Two skids under an underwater vehicle must stay parallel. At the rear, this part spaces their struts apart while an M5 rod through its middle pulls them together.

- It runs between two PVC end plugs whose shoulders are 215.4 mm apart.
- The plugs' spigots are 26.8 mm in diameter and 18 mm long, and are cemented in. Their rims are 32 mm across.
- The centre line lies 18 mm above the floor, and nothing may touch the ground.
- The rod's clamping force is about 1 kN.
- It is lowered into sea or lake water, to 300 m, and must not trap air or hold water afterwards.
- 40 a year.

Stock PVC pressure pipe suits this: it bonds to the PVC plugs with solvent cement and doesn't corrode. The 32 mm size ends flush with the plugs' rims and stays 2 mm off the floor. Its 2.4 mm wall leaves a 27.2 mm bore, 0.2 mm a side for the cement.

The rod squeezes the pipe with 1,000 N on 202 mm² at the drilled holes, or 5 MPa, which PVC carries without trouble. The pipe is sawn to 215.4 mm, and with the plugs that length sets the struts' spacing.

Two 4.5 mm holes at mid-length, one above and one below, let air out as water comes in and drain the pipe on deck. With water on both sides, depth puts no load on the wall.

The part in build123d (millimetres):

```python
"""Rear cross tube. z runs along it and y is up; the origin is at mid-length on the centre line, 18 mm above the floor."""

import math
from collections import namedtuple
from build123d import *

PLATE = 10
INNER = 101  # from the vehicle's middle to the inner faces of its frame's side plates
OUTER = INNER + PLATE
PIPE_D = 32
PIPE_WALL = 2.4
CROSS_CAP = 3
CROSS_PLAY = 0.3
Z = Vector(0, 0, 1)


def sin(degrees):
    return math.sin(math.radians(degrees))


def cos(degrees):
    return math.cos(math.radians(degrees))


def polar(r, degrees, z=0):
    return Vector(r * cos(degrees), r * sin(degrees), z)


def at(point, way=Z, x_way=None):
    """A place whose z axis points along way."""
    return Plane(Vector(point), x_dir=x_way, z_dir=Vector(way)).location


Bore = namedtuple("Bore", "kind at way d depth blind")
hole_table = []  # the holes of the pieces built so far, each with the way out of its mouth


def spots_of(spots):
    return [s if isinstance(s, Location) else Pos(s) for s in spots]


def point(place, x, y, z):
    return (place * Pos(x, y, z)).position


def axis(place, way=Z):
    return point(place, *way) - place.position


def cut_holes(kind, spots, d, depth, profile, blind=False):
    hole_table.extend(Bore(kind, s.position, axis(s), d, depth, blind) for s in spots_of(spots))
    section = Face(Wire.make_polygon([(r, 0, z) for r, z in ((0, profile[0][1]), *profile, (0, profile[-1][1]))]))
    with Locations(*spots_of(spots)):
        add(Solid.revolve(section, 360, Axis.Z), mode=Mode.SUBTRACT)


def drill(spots, d, depth):
    cut_holes("drill", spots, d, depth, [(d / 2, 0), (d / 2, -depth)])


def round_about(d, z, angles):
    return [at(polar(d / 2, a, z), polar(1, a)) for a in angles]


def pipe(length):
    Cylinder(PIPE_D / 2, length)
    Cylinder(PIPE_D / 2 - PIPE_WALL, length, mode=Mode.SUBTRACT)


CROSS_END = OUTER - CROSS_PLAY - CROSS_CAP

with BuildPart() as tube:
    pipe(2 * CROSS_END)
    drill(round_about(PIPE_D, 0, (90, 270)), 4.5, 6)

result = tube.part
```
